Customers bolt their fixtures to this working surface of a glue robot, using M4 screws on a 20 mm grid. It lies on a flat 3 mm sheet, 200 mm wide. Four M4 screws, 12 mm long, pass through both into supports below, at y ±67 mm across and x −30 and +48 mm from the surface's centre, x pointing to the rear; they need at least 6 mm of thread in the supports. A stop bar begins at x +65, and the sheet ends at x −65. The glue needle comes down to 9 mm above the sheet. The load is 10 kg, moved at 500 mm/s, with hot glue dripping and frequent changes of fixture. The yearly number is 300.

Fixtures change with every hire, so threads matter more than bending; 98 N midway between the supports sags the plate by only about 0.03 mm. A thickness of 6.35 mm gives each M4 thread 1.6 diameters and keeps the top 2.6 mm below the lowest needle position.

The plate is 130 mm deep and fills the space up to the stop bar. At 170 mm wide it holds 7 × 8 = 56 threaded holes. They go right through, so glue and chips can be pushed out once the plate is off.

The four fixing screws are sunk 4.2 mm, which puts their 4 mm heads just below the surface. Under the heads 2.15 mm of metal remains, and the screws still enter the supports by 6.8 mm. The nearest grid hole stays 2.5 mm clear of a counterbore.

It is milled from 6061-T6 in two set-ups, tumbled to break the many edges, and anodised.

The part in CadQuery (millimetres):

```python
"""Table plate. The origin lies on its underside, 41 mm to the rear of its centre: the fixing screws' x of -30 and +48 from the centre are -71 and 7 here."""

import cadquery as cq

TABLE_PLATE = 6.35
CLEARANCE = {3: 3.4, 4: 4.5, 5: 5.5, 6: 6.6}
COUNTERBORE = {3: 6, 4: 8, 5: 9.5, 6: 11}
CHEEK_X = 67
TABLE_U = (-106, 49)
TABLE_SCREWS = (-71, 7)
FIXTURE_W, FIXTURE_L, GRID, GRID_COUNT = 170, 130, 20, (7, 8)
FIXTURE_U = TABLE_U[0] + FIXTURE_L / 2
TABLE_GRIP = 2.15  # metal under the heads of the table's screws


def over_cheeks(us):
    return [(u, v) for u in us for v in (-CHEEK_X, CHEEK_X)]


plate = (
    cq.Workplane("XY")
    .center(FIXTURE_U, 0)
    .rect(FIXTURE_L, FIXTURE_W)
    .extrude(TABLE_PLATE)
    .edges("|Z")
    .fillet(1)
)

# grid
plate = (
    plate.faces(">Z")
    .workplane(origin=(FIXTURE_U, 0, 0))
    .rarray(GRID, GRID, *GRID_COUNT)
    .hole(4)
)

# cheeks
plate = (
    plate.faces(">Z")
    .workplane(origin=(0, 0, 0))
    .pushPoints(over_cheeks(TABLE_SCREWS))
    .cboreHole(CLEARANCE[4], COUNTERBORE[4], TABLE_PLATE - TABLE_GRIP)
)

result = plate
```
